One half of an underwater gripper's cage swings 45° outward on a 9.85 mm pin, in a gap of 10.3 mm under a plate. From the pin, its partner's pivot lies 36 mm inboard and drives it 1:1 by an 18-tooth, module 2 gear with 0.9 N m; the partner's larger sector, 26.2 mm in radius, swings past behind the mesh. Shut, the halves meet 18 mm inboard, up to 164 mm ahead. Three ribs, 10 mm thick, stand 30, 61 and 92 mm ahead and a nose rib 120 ahead; their notches' floors lie 37 and 20.5 mm outboard, and M3 screws from outside hold them. When the cage is open, a steel stop 4 mm thick, 4.5 mm long at its contact, waits 22 mm behind the pin and 18 outboard. A crash puts 85 N on the tip. Ten a year, in fresh or salt water.

Teeth, bearing and rim lie in one plane, so one 10 mm sheet holds them all. Acetal runs on a steel pin in water without grease, and is routed, the teeth with a fine cutter.

The rim is 15 mm wide and curves in to the tip. Its root carries only the few teeth that 45° of swing needs, and is cut back to the tooth roots where the partner's sector comes past. Each rib sits in a notch 10.3 mm wide, with round reliefs for the rib's square corners, and a countersunk hole takes its screw.

In a crash the straight heel behind the pin meets the stop. 85 N at 103 mm, over 26 mm at the heel, makes 340 N and about 20 MPa.

The rearmost rib notch is the weak point. 10 mm of rim is left there, less the screw hole, and it sees some 45 MPa. Acetal bears that once, but a hard blow is still to be tested.

CAD program (build123d, mm):

```python
"""Left jaw."""

from math import acos, cos, degrees, pi, radians, sin, sqrt, tan
from build123d import *

ARC = "arc"
CLEAR = {2: 2.4, 2.2: 2.6, 2.9: 3.4, 3: 3.4, 3.5: 4, 4: 4.5, 5: 5.5}  # clearance holes, by screw
CSK = {2: 4.5, 3: 6.8, 4: 9}  # countersinks for ISO 10642 heads
BOX_X = -275
MODULE = 2
BACKLASH = 0.1
PINION, SECTOR, JAW_WHEEL = (11, 0.4), (25, -0.4), (18, 0)  # teeth of the whole wheel, and profile shift
SECTOR_GAPS = [-20 + k * 360 / SECTOR[0] for k in range(5)]  # angles of the gaps between teeth, from +x
JAW_WHEEL_GAPS = {side: [first + k * 360 / JAW_WHEEL[0] for k in range(5)] for side, first in ((1, -130), (-1, -120))}
SECTOR_RUN_OUT, SECTOR_ROOM = 15, 50  # degrees; the left jaw is cut back to its roots where the sector swings past
DRIVE_CENTRES = MODULE * (PINION[0] + SECTOR[0]) / 2
SERVO_Y = 10
PIVOT_Y = MODULE * JAW_WHEEL[0] / 2
PIVOT_X = BOX_X - sqrt(DRIVE_CENTRES**2 - (PIVOT_Y - SERVO_Y)**2)
JAW_THICK = 10
JAW_LOBE_R = 17
JAW_TIP, RIM_OUT, RIM_IN, NOSE_OUT, NOSE_IN = -474, 65, 50, 46, 31
HEEL = [(-305.5, 41), (-314, RIM_OUT)]  # a jaw's rear edge
JAW_OUTLINE = [(JAW_TIP, 0), (-464.5, 0), (ARC, -459, 18), (-448, NOSE_IN), (-424, NOSE_IN), (-411, RIM_IN, 3), (-331, RIM_IN, 3),
               (-326.5, PIVOT_Y), (-310, PIVOT_Y), (-308, 37), *HEEL, (-418, RIM_OUT), (-425.5, NOSE_OUT, 1.5), (-466, NOSE_OUT, 22), (ARC, -472, 22)]
RIB_X = [-402 + 31 * k for k in range(3)]
RIB_OUT = 59
NOSE_RIB_X = {1: -441, -1: -430}  # staggered, so that their hooks pass each other
NOSE_RIB_OUT = 42.5
NOTCH_PLAY, RELIEF_R = 0.3, 1.4
RIB_LAP = 4
PIVOT_D = 10


def polar(r, angle):
    return r * cos(radians(angle)), r * sin(radians(angle))


def outline(corners):
    """The face inside a list of corners."""
    with BuildSketch(mode=Mode.PRIVATE) as sketch:
        with BuildLine():
            for k, a in enumerate(corners):
                b, c = corners[(k + 1) % len(corners)], corners[(k + 2) % len(corners)]
                if b[0] == ARC:
                    ThreePointArc(a[:2], b[1:], c[:2])
                elif a[0] != ARC:
                    Line(a[:2], b[:2])
        make_face()
        for x, y, r in (c for c in corners if len(c) == 3 and c[0] != ARC):
            fillet(sketch.vertices().sort_by_distance((x, y, 0))[0], r)
    face = sketch.face()
    return face if face.normal_at().Z > 0 else -face


def flipped(corners):
    """The same corners on the other side of the x axis."""
    return [(ARC, c[1], -c[2]) if c[0] == ARC else (c[0], -c[1], *c[2:]) for c in reversed(corners)]


def inside_corners(face):
    """The sharp hollow corners of a face's outline, which a cutter leaves round."""
    probe = lambda v, angle: face.is_inside(Vector(v) + Vector(*polar(0.05, angle), 0))
    return [v for v in face.outer_wire().vertices() if sum(probe(v, a) for a in range(3, 360, 10)) > 20]


def turned(corners):
    """A solid of revolution about z, from corners (r, z)."""
    return Solid.revolve(Plane.XZ * outline(corners), 360, Axis.Z)


def bore(at, along, d, depth, point=True):
    """The room that a drill leaves."""
    tip = depth + 0.3 * d * point
    return Plane(at, z_dir=along) * turned([(0, 0), (d / 2, 0), (d / 2, depth), (0, tip)])


def tip_radius(wheel):
    teeth, shift = wheel
    return MODULE * (teeth / 2 + shift + 1)


def root_radius(wheel):
    return tip_radius(wheel) - 2.25 * MODULE


def flank(wheel):
    """Three points (radius, half angle of the gap) on an involute flank, from the base circle to past the tip."""
    teeth, shift = wheel
    pitch_r = MODULE * teeth / 2
    base_r, gap = pitch_r * cos(radians(20)), MODULE * (pi / 2 - 2 * shift * tan(radians(20))) + BACKLASH
    involute = lambda r: tan(acos(base_r / r)) - acos(base_r / r)
    half = lambda r: degrees(gap / 2 / pitch_r + involute(r) - involute(pitch_r))
    return [(r, half(r)) for r in (base_r, pitch_r + 0.3, tip_radius(wheel) + 0.2)]


def tooth_gap(wheel, round_root):
    """One gap between teeth, lying along +x. A milled gap has a full round root."""
    base, middle, tip = (polar(*point) for point in flank(wheel))
    root, mouth = root_radius(wheel), (tip[0] + 1, 0)
    if round_root:
        half = [(ARC, root, 0), base, (ARC, *middle), tip]
        return outline([*half, mouth, *flipped(half[1:])])
    half = [(root, base[1] * root / base[0], 0.8), base, (ARC, *middle), tip]
    return outline([*half, mouth, *flipped(half)])


def drive_sector():
    """The teeth that the pinion drives, about the right jaw's pivot."""
    first, last, root, tip, hub = SECTOR_GAPS[0], SECTOR_GAPS[-1], root_radius(SECTOR), tip_radius(SECTOR), tip_radius(JAW_WHEEL)
    with BuildSketch(mode=Mode.PRIVATE) as sketch:
        add(outline([(0, 0), polar(hub, first - SECTOR_RUN_OUT), polar(root, first), polar(tip, first), (ARC, tip, 0), polar(tip, last), polar(root, last),
                     polar(hub, last + SECTOR_RUN_OUT)]))
        add([tooth_gap(SECTOR, True).rotate(Axis.Z, angle) for angle in SECTOR_GAPS], mode=Mode.SUBTRACT)
    return sketch.face()


def sector_room():
    """What the left jaw leaves free for that sector, behind its last tooth."""
    first, root, out = JAW_WHEEL_GAPS[-1][-1], root_radius(JAW_WHEEL), tip_radius(SECTOR)
    last = first + SECTOR_ROOM
    return [outline([polar(root, first), (ARC, *polar(root, (first + last) / 2)), polar(root, last), polar(out, last), polar(out, first)]),
            tooth_gap(JAW_WHEEL, True).rotate(Axis.Z, last)]


JAW_SCREW_HOLE = RIM_OUT - RIB_OUT + RIB_LAP + 1


def notch():
    """One half of a halved joint: its floor lies on y = 0, and it opens toward -y."""
    with BuildSketch(mode=Mode.PRIVATE) as sketch:
        Rectangle(JAW_THICK + NOTCH_PLAY, 2 * RIB_LAP, align=(Align.CENTER, Align.MAX))
        with Locations((0, -0.9)), GridLocations(JAW_THICK + NOTCH_PLAY - 1.8, 0, 2, 1):
            Circle(RELIEF_R)  # reliefs for the other half's square corners
    return sketch.face()


def jaw_screws(side):
    """Where the ribs' screws enter the rim, as on the right jaw."""
    return [(x - PIVOT_X, y - PIVOT_Y, JAW_THICK / 2) for x, y in [*((x, RIM_OUT) for x in RIB_X), (NOSE_RIB_X[side], NOSE_OUT)]]


def countersink(d):
    return turned([(0, -1), (CSK[d] / 2, -1), (CSK[d] / 2, 0), (0, CSK[d] / 2)])


side = -1

gaps, tip_r = JAW_WHEEL_GAPS[side], tip_radius(JAW_WHEEL)
notches = [(x, RIB_OUT) for x in RIB_X] + [(NOSE_RIB_X[side], NOSE_RIB_OUT)]
with BuildPart(mode=Mode.PRIVATE) as part:
    with BuildSketch() as sketch:
        with Locations((-PIVOT_X, -PIVOT_Y)):
            add(outline(JAW_OUTLINE))
        Circle(JAW_LOBE_R)
        add(outline([(0, 0), polar(JAW_LOBE_R - 1, gaps[0] - 5), polar(tip_r, gaps[0] + 5), (ARC, *polar(tip_r, -30)), polar(tip_r, 100)]))
        add([tooth_gap(JAW_WHEEL, True).rotate(Axis.Z, angle) for angle in gaps], mode=Mode.SUBTRACT)
        if side > 0:
            add(drive_sector())
        else:
            add(sector_room(), mode=Mode.SUBTRACT)
        fillet(inside_corners(sketch.face()), RELIEF_R)
        add([Pos(x - PIVOT_X, back - RIB_LAP - PIVOT_Y) * notch() for x, back in notches], mode=Mode.SUBTRACT)
    extrude(amount=JAW_THICK)
    Hole(PIVOT_D / 2)
    add([bore(at, (0, -1, 0), CLEAR[3], JAW_SCREW_HOLE, False) for at in jaw_screws(side)], mode=Mode.SUBTRACT)
    add([Plane(at, z_dir=(0, -1, 0)) * countersink(3) for at in jaw_screws(side)], mode=Mode.SUBTRACT)
    if side < 0:
        mirror(about=Plane.XZ, mode=Mode.REPLACE)

result = part.part
```
